- Holds one side of a hydraulic ram's eye. A pair stands at each end of the ram that lifts a mower's head.
- One pair is welded to the flat side of a 90 mm square tube, the other to a 100 mm high box beam. In both cases the pin's axis lies 35 mm off the steel face.
- The eye is 30 mm wide and up to 50 mm across, and swings on a 24.8 mm pin. The lugs' inner faces stand 32 mm apart.
- The ram pushes with 35 kN, so 17.7 kN a lug, mostly square to the face, and pulls with less.
- The two holes of a pair must line up once welded.
- 800 a year, outdoors.

One shape serves both ends of the ram, because the pin stands 35 mm off the face at each. That leaves 10 mm between the largest eye and the steel behind it.

I laser-cut the lug from 12 mm S355. The pin bears on 25 x 12 mm, so 17.7 kN gives 59 MPa. Round the reamed hole the plate reaches 28 mm from the axis, which leaves 15.5 mm on each side, or 48 MPa even if the ram pulled as hard as it pushes. The nose is rounded nearly to that radius. The foot is 64 mm long, 36 to one side of the axis and 28 to the other, for a good length of weld.

Welding pulls the lugs about, so the 25 mm holes are reamed afterwards, in place. They stay free of powder. Holes cut at their finished size would leave the reamer nothing to true, so the laser cuts them at 24 mm, as the model has them. That leaves 0.5 mm all round.

The model, in FreeCAD:

```python
"""Ram lug."""

import FreeCAD as App
import Part
from FreeCAD import Vector

RAM_EYE = (-735, 215)
RAM_PIN = 25
REAM_STOCK = 1  # on the diameter, reamed out in place once the pair is welded
RAM_LUG_T = 12
BEAM_Y = -795
BEAM_D = 50


reach = RAM_EYE[0] - BEAM_Y - BEAM_D / 2
corners = [(reach, -36), (reach, 28), (-28, 28), (-28, -28)]
points = [Vector(-RAM_LUG_T / 2, y, z) for y, z in corners]
lug = Part.Face(Part.makePolygon(points + points[:1])).extrude(Vector(RAM_LUG_T, 0, 0))

# the two corners around the eye
rounded = [e for e in lug.Edges
           if abs(e.CenterOfMass.x) < 1e-6 and abs(e.CenterOfMass.y + 28) < 1e-6]
lug = lug.makeFillet(26, rounded)

lug = lug.cut(Part.makeCylinder((RAM_PIN - REAM_STOCK) / 2, RAM_LUG_T + 2,
                                Vector(-RAM_LUG_T / 2 - 1, 0, 0), Vector(1, 0, 0)))

result = lug
Part.show(result)
```
